The inner member of a server slide needs something solid to end its stroke in both directions.

- It is fixed under the member's 1.0 mm web by two 4 mm rivets, 9 mm apart, flush on both sides.
- It runs between two pairs of upright fins, each fin 1 mm thick and 3.6 mm either side of the middle. Their tops stand 1.4 mm below the web; the pairs' facing edges are 494 mm apart.
- The stroke must be 476 mm.
- A ball cage passes 3.3 mm below the web.
- A pull on the server may bring 200 N onto one block.

Quantity: 200,000 a year, for indoor use.

Stroke and fins give the length: 494 - 476 = 18 mm. A width of 10 mm covers both fins with about 1 mm to spare on each side.

Thickness is the real choice. The fins start 1.4 mm below the web and the cage runs at 3.3 mm. At 2.5 mm the block overlaps the fins by 1.1 mm and stays 0.8 mm clear of the cage. Two fins, 1 mm thick, then bear on 2.2 mm², so 200 N gives 91 MPa.

The fins meet it edge-on and would mark a soft block, so I use S355 strip. It is cut in a progressive die, drilled, deburred and zinc plated.

The two 4.1 mm holes sit 4.5 mm from each end. They are countersunk on the underside to 5.7 mm, so that the rivets' flared tails end flush and don't reach the cage.

The part in CadQuery (millimetres):

```python
"""Stop block."""

import cadquery as cq

MEMBER = 1.0
BLOCK = 2.5
THICK = 8.7
INNER_STROKE = 476
BIG_RIVET = 4
BIG_FLARE = 5.7

FIN_L = 7
FRONT_FINS = 89
BLOCK_L = 18
BLOCK_W = 10
BLOCK_Y = FRONT_FINS + FIN_L + INNER_STROKE
REAR_FINS = BLOCK_Y + BLOCK_L
BLOCK_RIVETS = BLOCK_Y + 4.5, REAR_FINS - 4.5
UNDER = THICK - MEMBER  # the inner web's inside

block = (
    cq.Workplane("XY", origin=(0, (BLOCK_Y + REAR_FINS) / 2, UNDER - BLOCK))
    .box(BLOCK_W, BLOCK_L, BLOCK, centered=(True, True, False))
    .edges("|Z")
    .fillet(0.5)
    .faces("<Z")
    .workplane(centerOption="CenterOfBoundBox")
    .rarray(1, BLOCK_RIVETS[1] - BLOCK_RIVETS[0], 1, 2)
    .cskHole(BIG_RIVET + 0.1, BIG_FLARE, 90)
)

result = block
```
